- Cover over the air valves and a small circuit board on top of a robot gripper. It keeps off dust and knocks.
- Datum: the gripper's centre, on the plate's top face. x runs along the gripper, y across it.
- Valves: x −58 to 78, y 200 to 270, 58 mm high. Board: x −140 to −70, y 205 to 265.
- Screw heads 10 mm wide and 6 mm high at x = −165 must also fit underneath.
- Four M5 threads in the plate: x −211 and 126, y 185 and 283. The plate ends at y = 300.
- Two separate flat panels close the ends across y; cables leave through them.
- It must come off for service and add little weight.
- 100 a year.

A single folded sheet gives roof, two walls and two feet, with only four bends. 5052 in 2 mm bends to a 2 mm inside radius and welds well, which the end panels need. They are welded in before the whole hood is anodised.

Inside it is 305 mm long and 78 mm high. That leaves 20 mm over the valves for plugs and leads, and the wall at x = −195 clears the screw heads. Across y it runs from 174 to 296 mm, within the plate.

The feet turn outwards, 26 mm from the inner wall face, so the four M5 screws are reached from above with everything in place. Their 5.5 mm holes lie 16 mm from that face, clear of the bend.

CAD program (CadQuery, mm):

```python
"""Valve hood. The origin is 65 mm above the brief's datum: the plate's top face, on which the feet stand, is at z = -65."""

import cadquery as cq

CLEARANCE = {3: 3.4, 4: 4.5, 5: 5.5, 6: 6.6, 8: 9, 10: 11, 12: 13.5, 16: 17.5, 20: 22}

UNION_H = 65
HOOD_X, HOOD_Y, HOOD_H, HOOD_T = (-195, 110), (174, 296), 78, 2

(a, b), low, top = HOOD_X, -UNION_H, HOOD_H - UNION_H

# the bent sheet, with sharp corners
hood = (
    cq.Workplane("XZ", origin=(0, HOOD_Y[1], 0))
    .polyline([
        (a - 26, low), (a, low), (a, top), (b, top), (b, low), (b + 26, low),
        (b + 26, low + HOOD_T), (b + HOOD_T, low + HOOD_T), (b + HOOD_T, top + HOOD_T),
        (a - HOOD_T, top + HOOD_T), (a - HOOD_T, low + HOOD_T), (a - 26, low + HOOD_T),
    ])
    .close()
    .extrude(HOOD_Y[1] - HOOD_Y[0])
)

# inside, then outside of the four bends
hood = (
    hood.edges("|Y")
    .filter(lambda e: a - 5 < e.Center().x < b + 5 and low + 1 < e.Center().z < top + 1)
    .fillet(HOOD_T)
)
hood = (
    hood.edges("|Y and (<Z or >Z)")
    .filter(lambda e: a - 5 < e.Center().x < b + 5)
    .fillet(2 * HOOD_T)
)

# M5 screws through the feet
hood = (
    hood.copyWorkplane(cq.Workplane("XY", origin=((a + b) / 2, (185 + 283) / 2, low + HOOD_T)))
    .rarray(b - a + 2 * 16, 283 - 185, 2, 2)
    .hole(CLEARANCE[5])
)

result = hood
```
